- The visible front of a robot's contact sensor: whatever the base touches in front, it must touch this first.
- Datum: the floor, and the base's front face at 106 mm height.
- The base is about 396 mm wide there, with front corners of 52 mm radius and walls that lean 2° outward going down.
- Below 107.5 mm the base is cut away for 57 mm from the front; behind that its side walls continue.
- From 120 mm up, a sensor panel on the base's front stands 2 mm proud of it; the rims of two ultrasonic sensors in it, 19 mm across and centred at 148 mm, stand 3.3 mm proud.
- A sliding carrier is bonded to this part's inside, between 66 and 98 mm high, and in the middle down to 40 mm.
- Motion: 10 mm straight back, against 15 to 30 N. The robot halts within 6.5 mm of contact.
- Floor clearance: 25 mm or more.
- Shoes, trolleys and cleaning water; it is in full view and must match painted covers.
- Yearly need: 100.

This is a shallow, curved cover in full view, needed 100 times a year. Vacuum-formed ABS, trimmed on a router and painted, needs one simple tool. The wall is 2.5 mm, and the carrier behind it takes the force.

The shape wraps the front and both corners, from 30 to 106 mm high. It keeps the base's 2° lean, which also frees it from the tool. It stands 8 mm proud of the base, so it is still 1.5 mm proud of the base's wall when the robot has halted at 6.5 mm. The sensor rims above reach 2.1 mm ahead of the base's face at 106 mm, but the bumper's foot leans out 2.7 mm further than its top: 8 + 2.7 - 6.5 = 4.2 mm, which keeps an upright wall 2 mm off the rims. Furniture that overhangs from 90 mm up can still graze them before the halt. What hangs wholly above 106 mm passes over the bumper and meets the base without touching it: there the first need is missed. A taller bumper would cover the sensors, so the two ultrasonic ones must halt the robot short of such an edge, and this must be tried with shelves and footrests.

The top turns inward over a 6 mm radius. In front this lip is 9 mm deep and ends 1 mm behind the line of the base's face, so nobody looks into the gap. Along the sides, where the base wall continues, the lip stands 3 mm clear, still 2 mm at the end of its travel, and slides past. The underside and the two tail ends are open, so the carrier goes in from behind.

The part in CadQuery (millimetres):

```python
"""Bumper. The floor is z = 0 and the front faces -Y; the base's front face at 106 mm height lies at y = -156.8. The skirt is the base's outer wall."""

import math
import cadquery as cq

SKIRT_TOP = 214
SKIRT_DRAFT = 2  # for the forming tool
BASE_FRONT, BASE_REAR = -153, 270
BASE_SIDE = ((192, BASE_FRONT), (193, 40), (176, BASE_REAR))  # three points of the side's arc
CORNER_FRONT, CORNER_REAR = 48, 66
BUMPER_PROUD, BUMPER_WALL, BUMPER_BOTTOM, BUMPER_TOP, BUMPER_END, BUMPER_EDGE = 8, 2.5, 30, 106, -58, 6
BUMPER_SLIT, BUMPER_TUCK = 3, 4  # its lip stands off the skirt at the tails, and runs in under it in front


def tan(degrees):
    return math.tan(math.radians(degrees))


def base_plan():
    """The skirt's outline at its top."""
    front, middle, rear = BASE_SIDE
    outline = (
        cq.Workplane("XY")
        .moveTo(*front)
        .threePointArc(middle, rear)
        .lineTo(-rear[0], rear[1])
        .threePointArc((-middle[0], middle[1]), (-front[0], front[1]))
        .close()
    )
    face = cq.Face.makeFromWires(outline.val())
    for y, radius in ((BASE_FRONT, CORNER_FRONT), (BASE_REAR, CORNER_REAR)):
        face = face.fillet2D(radius, [v for v in face.Vertices() if abs(v.Center().y - y) < 1e-3])
    return face.outerWire()


def grown(amount, y, z):
    wire = base_plan().offset2D(amount)[0].moved(cq.Location((0, y, z)))
    return cq.Workplane("XY", origin=(0, 0, z)).newObject([wire]).toPending()


def tub(proud, low, high, edge):
    """The skirt's drafted form, so much proud of its face, between two heights."""
    return (
        grown(proud + (SKIRT_TOP - low) * tan(SKIRT_DRAFT), 0, low)
        .extrude(high - low, taper=SKIRT_DRAFT)
        .faces(">Z")
        .edges()
        .fillet(edge)
    )


def bumper_opening():
    return grown(BUMPER_SLIT + (SKIRT_TOP - BUMPER_TOP) * tan(SKIRT_DRAFT), BUMPER_TUCK, BUMPER_TOP + 1).extrude(-12)


behind = cq.Workplane("XZ", origin=(0, BUMPER_END, 0)).rect(600, 300).extrude(-400)

result = (
    tub(BUMPER_PROUD, BUMPER_BOTTOM, BUMPER_TOP, BUMPER_EDGE)
    .cut(tub(BUMPER_PROUD - BUMPER_WALL, BUMPER_BOTTOM - 1, BUMPER_TOP - BUMPER_WALL, BUMPER_EDGE - BUMPER_WALL))
    .cut(bumper_opening())
    .cut(behind)
)
```
